Two of these guide the carriage of a linear axis, so 2,400 are needed a year.

Along the shaft, from the idle plate's inner face (x = 0):
- idle plate: blind bore 11.97 mm, 8 deep, a press fit
- carriage: a recirculating ball bush for 12 h6 runs between x = 0 and 172
- bearing block: bore 12.02 mm from 172 to 188, where a flat-pointed set screw presses with 5 kN
- motor plate: blind bore 12.02 mm, 8 deep, starting at x = 228. This plate must seat on the frame, not on the shaft.

The bush loads the shaft with 250 N across it. If the carriage is driven onto its stop, the shaft may also see 1.1 kN of pull. Sag must stay under 0.3 mm. The bush has rubber seals, which the shaft's end must enter without harm. The air is dry, with light dust.

The bush's balls roll directly on the shaft, so it must be hard and ground. Stock hardened, chromed 12 h6 shafting has that surface already; it is only sawn, faced and chamfered.

The length is 8 + 228 + 7 = 243 mm. That fills the press bore and leaves 1 mm at the far end, so the motor plate seats on the frame.

Sag is worst at mid-span. With free ends over 172 mm it is 250 × 172³ / (48 × 206,000 × 1,018) = 0.13 mm, and the press fit reduces it. Bending stress there is 250 × 172 / 4 / 170 = 63 MPa, and 1.1 kN of pull adds 10.

Both ends carry a chamfer 1 mm long at 30° to the axis. It starts the press fit straight and spreads the bush's seals gently. There is no flat under the set screw, so the shaft can go in at any angle.

The part in CadQuery (millimetres):

```python
"""Guide shaft, along z. Its end in the idle plate lies on z = 0, which is x = -8 along the axis."""

import math
import cadquery as cq

BASE_L = 228
SHAFT_D = 12
SHAFT_SEAT = 8  # depth of the blind bores in the plates
SHAFT_END_GAP = 1  # so that the motor plate seats on the base
SHAFT_L = BASE_L + 2 * SHAFT_SEAT - SHAFT_END_GAP
SHAFT_CHAMFER_L = 1
SHAFT_CHAMFER_ANGLE = 30
SHAFT_CHAMFER = SHAFT_CHAMFER_L * math.tan(math.radians(SHAFT_CHAMFER_ANGLE))

r, tip = SHAFT_D / 2, SHAFT_D / 2 - SHAFT_CHAMFER
result = (
    cq.Workplane("XZ")
    .polyline([(0, 0), (tip, 0), (r, SHAFT_CHAMFER_L), (r, SHAFT_L - SHAFT_CHAMFER_L), (tip, SHAFT_L), (0, SHAFT_L)])
    .close()
    .revolve(360, (0, 0, 0), (0, 1, 0))
)
```
